Each driven wheel of a small drawing robot has its own short axle, turned by a gear at the inner end. Distances in mm from the gear's inner face.

- Gear: 0 to 3.0, pressed on; D bore for a 3 mm shaft, 2.5 over the flat.
- Two ball bearings 3 × 6 × 2.5 with a 2 mm spacer: 3.0 to 10.0. Their inner rings are 4.1 across.
- Wheel: same D bore, from 10.5 to 14.0, pressed on against a stop.
- Wheel load 33 N in the plane at 8.8, when a hand leans on the robot; up to 20 N sideways at the tread, 10 from the axis.
- Torque up to 0.035 N m.
- Dry, indoors; 3,000 a year.

The bearings ask for a true 3 mm diameter and the two D bores for flats, so the axle is turned from free-cutting stainless bar and then milled at both ends. Stainless needs no plating, which would upset the fits.

It is 13.9 mm long and stops 0.1 mm inside the wheel's face. The flats, 2.5 mm over, run from 0 to 3.0 and from 10.5 to the end. They carry the torque, and the bearings keep a full round.

A collar 4 mm across and 0.5 mm wide follows the outer bearing. It is the stop for the wheel, and it touches only the bearing's inner ring. The gear closes the stack at the other end.

Where the outer flat begins, the two wheel loads together bend the axle with 33 × 1.7 + 20 × 10 = 256 N mm. On the 2.0 mm³ left there, that is about 130 MPa, under the 240 MPa yield of the softest 303. Both ends have 0.3 mm chamfers to start the press fits.

CAD program (FreeCAD, mm):

```python
"""Axle."""

import FreeCAD as App
import Part
from FreeCAD import Vector

LEAD_IN = 0.3
GEAR_W = 2.4
GEAR_HUB = 0.6
MOTOR_X = 32.5
SHAFT_D, SHAFT_FLAT = 3, 2.5  # the axle's diameter, and its size over the flats
BEARING_W = 2.5
SPACER_L = 2
MOTOR_PLATE_T = 1.2
GEAR_SLOT = (3.1, 10.4, 1.3)
SLOT_X = MOTOR_X + MOTOR_PLATE_T
BEARING_X = SLOT_X + GEAR_SLOT[0] + 0.4
SPIGOT_X = 38.2, BEARING_X + 2 * BEARING_W + SPACER_L
GEAR_X = BEARING_X - GEAR_HUB - GEAR_W
COLLAR_D = 4
COLLAR_W = 0.5
WHEEL_SEAT_L = 3.4


def block(x, y, z):
    """A box between two values of x, y and z."""
    return Part.makeBox(x[1] - x[0], y[1] - y[0], z[1] - z[0], Vector(x[0], y[0], z[0]))


def both(width):
    return -width / 2, width / 2


AXLE_COLLAR = SPIGOT_X[1] - GEAR_X
AXLE_L = AXLE_COLLAR + COLLAR_W + WHEEL_SEAT_L
AXLE_FLATS = (0, GEAR_W + GEAR_HUB), (AXLE_COLLAR + COLLAR_W, AXLE_L)

r, collar = SHAFT_D / 2, AXLE_COLLAR
axle = Part.makeCylinder(r, AXLE_L)
axle = axle.makeChamfer(LEAD_IN, [e for e in axle.Edges if isinstance(e.Curve, Part.Circle)])
axle = axle.fuse(Part.makeCylinder(COLLAR_D / 2, COLLAR_W, Vector(0, 0, collar))).removeSplitter()
for z in AXLE_FLATS:
    axle = axle.cut(block(both(4), (SHAFT_FLAT - r, 3), z))

result = axle.removeSplitter()
Part.show(result)
```
